This piece closes the belly and front of a tracked robot's welded steel hull. Places are x right and y forward from the robot's middle, z up from the ground, in mm.

- It fits between side walls 534 apart.
- Underside at z 155. At y -560 it meets the stern sheet.
- At the front it meets the deck's underside, z 422, flush with the deck's edge at y 623.
- Step edges roll up the tracks along a line from (y 587, z 143) to (684, 287). The hull must stay behind it.
- Three fittings seal on an upright face at z 360: necks of 40 at x -185, 22 at x 0 and 16 at x 185. Guard rings 89 across are welded round the first two.
- Four M8 screws with bonded seals enter from below at x ±40, y -531 and -333.
- Mud, stones and splashing water. 60 a year.

One sheet can be both floor and nose, which leaves no weld across the edge that meets stones. I take 3 mm S235, laser-cut with all its holes and folded twice, with 4 mm inside radius.

The first fold is at y 531. From there the nose rises at 57 degrees, nearly parallel to the track's front run and more than 50 mm behind it, so the tracks reach a step first. The second fold, at z 298, turns the sheet upright. The flat above it starts at about z 300, and the guard rings need z 315 to 405, so both rings sit on flat metal with room for their welds.

The fittings' holes are 0.3 mm larger than the necks. The floor's screw holes are 8.5 mm, small enough for the bonded seals to cover.

The part in OpenSCAD (millimetres):

```openscad
// Hull floor.

$fn = 96;
eps = 0.01;

SIDES = [-1, 1];  // left, right
HULL_HALF = 270;
WALL = 3;
FLOOR = 3;
BEND_R = 4;
HULL_IN = HULL_HALF - WALL;
BELLY = 155;
DECK_TOP = 430;
DECK = 8;
EAVES = DECK_TOP - DECK;
NOSE_Y = 623;
SEAM_Y = -560;
FLOOR_LINE = [[SEAM_Y, BELLY], [531, BELLY], [NOSE_Y, 298], [NOSE_Y, EAVES]];  // upright part of the nose
NOSE_Z = 360;  // on the upright nose, where a payload leaves them free
ISOLATOR_X = -185;
STOP_X = 0;
BREATHER_X = 185;
ISOLATOR_NECK = 40;
STOP_NECK = 22;
BREATHER_NECK = 16;
NECK_PLAY = 0.3;
CLOSE_HOLE_M8 = 8.5;  // hole that the lip of a bonded seal covers
RESISTOR_X = 40;
RESISTOR_Y = -432;
RESISTOR_EARS = 99;

FLOOR_SCREWS = [for (side = SIDES, y = [-RESISTOR_EARS, RESISTOR_EARS]) [side * RESISTOR_X, RESISTOR_Y + y]];
NOSE_HOLES = [
    [ISOLATOR_X, ISOLATOR_NECK + NECK_PLAY],
    [STOP_X, STOP_NECK + NECK_PLAY],
    [BREATHER_X, BREATHER_NECK + NECK_PLAY]
];

// The space above the floor line, run on past both ends of the sheet.
module hull_space() {
    run_on = 20;
    polygon([
        [SEAM_Y - run_on, BELLY],
        FLOOR_LINE[1],
        FLOOR_LINE[2],
        [NOSE_Y, EAVES + run_on],
        [SEAM_Y - run_on, EAVES + run_on]
    ]);
}

// The section of the sheet, with its inside bend radius.
module bent_section() {
    outer_r = BEND_R + FLOOR;
    intersection() {
        difference() {
            offset(r = outer_r) offset(delta = -outer_r) hull_space();
            offset(r = BEND_R) offset(delta = -outer_r) hull_space();
        }
        // square ends at the seam and the eaves
        translate([SEAM_Y, 0]) square([NOSE_Y - SEAM_Y + 1, EAVES]);
    }
}

difference() {
    rotate([90, 0, 90])
        linear_extrude(height = 2 * HULL_IN, center = true)
            bent_section();

    for (hole = NOSE_HOLES)
        translate([hole[0], NOSE_Y + eps, NOSE_Z])
            rotate([90, 0, 0])
                cylinder(d = hole[1], h = FLOOR + 2 * eps);

    for (p = FLOOR_SCREWS)
        translate([p[0], p[1], BELLY - eps])
            cylinder(d = CLOSE_HOLE_M8, h = FLOOR + 2 * eps);
}
```
